This piece holds the 8 mm brass tube of a small magnifier on the end of a 2.5 mm bronze wire, square to it, above the scale of a theodolite. With the crossing of the wire's and the tube's centre lines as datum, the wire ends 4.5 mm from the tube's centre; the tube reaches 14 mm down, and an eye cup screwed on its top comes down to 2.5 mm above the datum. Fingers push the magnifier about by its cup, outdoors, and the joint must not work loose; 200 are needed a year.

Fingers push at the cup, so the joint needs length along the tube more than thickness. Room above ends at 2.5 mm, so I stop at 2 mm and carry the ring down to 6 mm below the wire. That gives an 8 mm seat, as long as the tube is thick.

The bore is 8.1 mm, which leaves a thin gap for soft solder. Round the wire the ring is 12 mm across and 4 mm high, so the 2.6 mm socket has 0.7 mm of brass above and below and the wire enters 1.5 mm. Over the outer 0.7 mm of that the rounded edges thin this brass, down to nothing at the socket's mouth, so the full wall stands round only the inner 0.8 mm of the wire. Lower down 10 mm is enough, which keeps the ring light and leaves more of the scale in view.

It is brass, drilled and parted from bar, and the socket is drilled through one wall in a jig. The wide part's edges are rounded 0.7 mm, and the ring is blacked.

The model, in OpenSCAD:

```openscad
// Reader ring.

$fn = 96;

SEAM = 0.1;  // soldered seats, on the diameter
READER_D = 8;
READER_RING_D = 12;
WIRE_D = 2.5;
EDGE_R = 0.7;

function arc(center, r, from, to, step = 5) =
    [for (a = [from:step:to]) center + r * [cos(a), sin(a)]];

module ring_blank() {
    rotate_extrude()
        polygon(concat(
            [
                [(READER_D + SEAM) / 2, -6],
                [10 / 2, -6],
                [10 / 2, -2]
            ],
            arc([READER_RING_D / 2 - EDGE_R, -2 + EDGE_R], EDGE_R, -90, 0),
            arc([READER_RING_D / 2 - EDGE_R, 2 - EDGE_R], EDGE_R, 0, 90),
            [[(READER_D + SEAM) / 2, 2]]
        ));
}

module wire_hole() {
    rotate([0, -90, 0])
        cylinder(h = READER_RING_D, d = WIRE_D + SEAM);
}

difference() {
    ring_blank();
    wire_hole();
}
```
